The lifting carriage of our stacker has a front plate of 12.7 mm steel, 830 mm wide. Its top edge is 545 mm above the floor, its upper corners have a 50 mm radius, and its sides run straight down to 60 mm. The brackets that hold the plate end 289 mm from its middle, and the outermost ribs behind it at 325 mm, so its outer parts stand free.

When the truck brakes, a pallet load can slide against this plate with about 1.4 kN. We want its free edge stiffened, across the top and down both sides.

Behind the plate there is limited depth. Measured from the plate's rear face, the guards of the chain pulleys begin at 30 mm, the lift chains at 36 mm, the mast's top tie at 39 mm and the uprights at 45 mm. The carriage runs up past tie and uprights, and over the last 100 mm of its lift its top edge comes in front of the guards. Whatever you add must be weldable to the plate and keep flush with its outline. One for each truck, 300 a year.

A strip set on edge behind the plate stiffens it most for its weight, because its depth lies in the direction of the push. The strip is laser-cut from 4.76 mm S235, 22 mm wide, and welded to the plate's rear face.

With the plate it makes an edge 34.7 mm deep where there was 12.7. It still leaves 17 mm to the top tie as the carriage passes, 14 mm to the chains and at least 8 mm to the pulley guards.

It is one piece from foot to foot: 730 mm straight across the top, two rolled corners, and 435 mm down each side, ending at the 60 mm mark. One strip avoids joints at the corners, which would have to be welded and ground flush. The corners are rolled to 50 mm outside, so the strip follows the plate's outline and its outer face is flush with the cut edge.

The part in CadQuery (millimetres):

```python
"""Carriage rim, drawn upside down: z = 0 is the plate's top edge and z points down; x runs across the truck from the plate's middle, and y = 0 is the middle of the strip's width."""

import cadquery as cq

T5 = 4.76
CARRIAGE_Y, CARRIAGE_TOP, CARRIAGE_R, RIM_WIDTH, RIM_FOOT = 415, 545, 50, 22, 60

flat = CARRIAGE_Y - CARRIAGE_R
inner = CARRIAGE_Y - T5
end = CARRIAGE_TOP - RIM_FOOT

rim = (
    cq.Workplane("XZ")
    .moveTo(-CARRIAGE_Y, end)
    .lineTo(-CARRIAGE_Y, CARRIAGE_R)
    .tangentArcPoint((-flat, 0), relative=False)
    .lineTo(flat, 0)
    .tangentArcPoint((CARRIAGE_Y, CARRIAGE_R), relative=False)
    .lineTo(CARRIAGE_Y, end)
    .lineTo(inner, end)
    .lineTo(inner, CARRIAGE_R)
    .tangentArcPoint((flat, T5), relative=False)
    .lineTo(-flat, T5)
    .tangentArcPoint((-inner, CARRIAGE_R), relative=False)
    .lineTo(-inner, end)
    .close()
    .extrude(RIM_WIDTH / 2, both=True)
)

result = rim
```
